This is the undriven wheel of a band saw. The band wraps half of it and loads it with 10 kN; it turns at up to 95 rpm. Measure along the axle from the band's back edge, positive toward the teeth.

- Band: 27 mm wide, 0.9 thick, running on a 318 mm diameter. The set teeth must not touch the wheel. The back edge needs something to run against.
- Two 6205 bearings (25 x 52 x 15) on a fixed axle, at -10.5 to 4.5 and 17.5 to 32.5, with a 13 mm spacer between their inner rings.
- Housing: a 330 mm circle is free around the wheel. The cover is at -27.5. The rear wall is at 26.5 near the axle, with an opening at least 76 mm high through which the hub may reach.

Wet with coolant and chips. 400 a year.

A wheel of this size in 400 pieces a year suits a sand casting in grey iron, with tread, hub faces and bearing seats turned afterwards.

The tread is 21.5 mm wide, so the toothed edge of the band overhangs it by 5.5 mm and the set teeth run free. At the back a flange 4 mm high and 6.5 wide guides the band. The wheel's largest diameter is then 326 mm, inside the 330 mm circle.

Rim and hub are joined by a 9 mm web with six 58 mm holes, which save weight. The mould parts in the middle of the web, so rim, hub and holes taper both ways.

The hub is 44 mm long and about 70 in diameter, and passes the opening in the rear wall. Its two 52 mm seats end at shoulders 13 mm apart, the same as the spacer, with a 46 mm bore between. The bearings stand evenly about the tread's middle. The band pulls at its own middle, 2.5 mm nearer the teeth, so with 28 mm between the bearings' middles the rear one takes about 5.9 kN and the front one 4.1. Their outer rings turn under this load, so the seats are bored to N7, 51.961 to 51.991 mm; M7 could leave a ring 0.013 mm loose, to creep and wear the iron.

CAD program (CadQuery, mm):

```python
"""Idler wheel. z runs along the axle toward the cover, against the brief's measure: the band's back edge is at z = -29.5 and its toothed edge at -56.5."""

import cadquery as cq

STOCK = 3
BEARING_GRIP = 0.01  # the bearing seats are drawn this much under 52; their tolerance is N7
BLADE_W = 27
WHEEL_D = 318
BLADE_N = -43
WHEEL_FACES, WHEEL_WEB, WHEEL_HUBS = (-23, -51), (-30, -39), ((35, -18, -62), (29, -18, -48))  # a hub's radius and faces
IDLER_SHOULDERS = (-34, -47)  # the two 6205 stand evenly about the tread
BALL = {609: (9, 24, 7), 6203: (17, 40, 12), 6205: (25, 52, 15), 6206: (30, 62, 16)}


def turned(profile):
    """Corners (r, z) revolved about the z axis."""
    return cq.Workplane("XZ").polyline(profile).close().revolve(360, (0, 0, 0), (0, 1, 0))


def wheel_casting(hub, front, back):
    """Rim, hub and a web with six holes, parted in the middle of the web."""
    r, (top, bottom), (upper, lower), middle = WHEEL_D / 2, WHEEL_FACES, WHEEL_WEB, sum(WHEEL_WEB) / 2
    casting = (
        turned([(0, front + STOCK), (hub, front + STOCK), (hub + 1, upper), (r - 17, upper), (r - 14, top + STOCK), (r + 6.5, top + STOCK), (r + 7, middle),
                (r + STOCK, bottom - STOCK), (r - 12, bottom - STOCK), (r - 14, lower), (hub + 1, lower), (hub, back - STOCK), (0, back - STOCK)])
        .edges("%CIRCLE")
        .edges(cq.selectors.BoxSelector((-r, -r, lower - 1), (r, r, upper + 1), boundingbox=True))
        .fillet(3)
    )
    hole = turned([(0, upper), (29.2, upper), (29, middle), (29.2, lower), (0, lower)]).val()
    holes = cq.Workplane("XY").polarArray(89, -7, 360, 6).eachpoint(lambda place: hole.moved(place))
    return casting.cut(holes)


def wheel_outside(hub, front, back):
    """What the lathe leaves: the hub's faces, the tread, and the flange for the blade's back. The teeth overhang the tread."""
    r, (top, bottom), flange = WHEEL_D / 2, WHEEL_FACES, BLADE_N + BLADE_W / 2
    return [(0, front), (hub + 15, front), (hub + 15, top), (r + 4, top), (r + 4, flange), (r, flange), (r, bottom), (hub + 15, bottom), (hub + 15, back), (0, back)]


hub, front, back = WHEEL_HUBS[0]
seat_d = BALL[6205][1] - BEARING_GRIP

bore = cq.Workplane("XY", origin=(0, 0, back)).circle(46 / 2).extrude(front - back)
# 6205 seats
front_seat = cq.Workplane("XY", origin=(0, 0, IDLER_SHOULDERS[0])).circle(seat_d / 2).extrude(16)
back_seat = cq.Workplane("XY", origin=(0, 0, IDLER_SHOULDERS[1])).circle(seat_d / 2).extrude(-16)

wheel = (
    wheel_casting(hub, front, back)
    .intersect(turned(wheel_outside(hub, front, back)))
    .cut(bore)
    .cut(front_seat)
    .cut(back_seat)
)

result = wheel
```
